Inside a shock absorber, this collar sits on the piston rod and ends the outward stroke. It carries one end of a rebound spring and finally meets a hard stop.

The rod is 18 mm (17.92 mm before its chrome), with a groove 15.6 mm in diameter and 5 mm wide; take the groove's upper edge as datum. The spring stands above, 33 mm outside, of 6 mm wire, with end coils wound to a 20.6 mm bore and the rest to 21 mm. It must stay attached to the collar. At full extension the spring's two seats must stop 106 mm apart. From the far seat a sleeve of 20.7 mm outside and 18.3 mm bore reaches 53 mm towards you.

All this moves in oil in a 35 mm cylinder. The stop load is 10 kN, towards the groove. Quantity is 12,000 a year.

I turn it in one piece from S355, which is ductile enough to crimp. A 22 mm neck below the datum is closed into the groove, where the rod's shoulder takes 10 kN on 61 mm², or 164 MPa.

The flange is 32 mm across and 5 mm thick, so it supports the wire and leaves 1.5 mm all round for oil. Above it a 6 mm high land of 21.09 mm grips the tight end coil. The collar then tapers to 20.7 mm, so the working coils slide free.

A sleeve continues to 53 mm above the flange. Together with the far sleeve it makes up the 106 mm, and the two meet end to end. Its bore is the rod's 18 mm, so 82 mm² carries the stop load at 122 MPa, and the rod keeps it straight.

The part in OpenSCAD (millimetres):

```openscad
// Rebound collar. Drawn with its neck crimped into the rod's groove.

$fn = 96;

rod_d = 18;
collar_d = 32;
collar_t = 5;
crimp_d = 22;
crimp_h = 5;
groove_d = 15.6;
droop = 35;
rebound_wire = 6;
rebound_d = 33;
rebound_fitted = 141;
rebound_bore = rebound_d - 2 * rebound_wire;
stop_d = 20.7;
stop_len = (rebound_fitted - droop) / 2;
grip_d = rebound_bore + 0.09;  // the end coils are wound 0.4 tight and grip here
grip_h = rebound_wire;

// Corners of a seat for the rebound spring, from the tip of its sleeve to the rim of its flange, which lies at that level.
function stop_sleeve(flange) = [
    [stop_d / 2, flange + stop_len],
    [stop_d / 2, flange + grip_h + 2],
    [grip_d / 2, flange + grip_h],
    [grip_d / 2, flange],
    [collar_d / 2, flange]
];

module collar() {
    rotate_extrude()
        polygon(concat(
            [[rod_d / 2, collar_t + stop_len]],
            stop_sleeve(collar_t),
            [
                [collar_d / 2, 0],
                [crimp_d / 2, 0],
                [crimp_d / 2, -crimp_h],
                [groove_d / 2, -crimp_h],
                [groove_d / 2, 0],
                [rod_d / 2, 0]
            ]
        ));
}

collar();
```
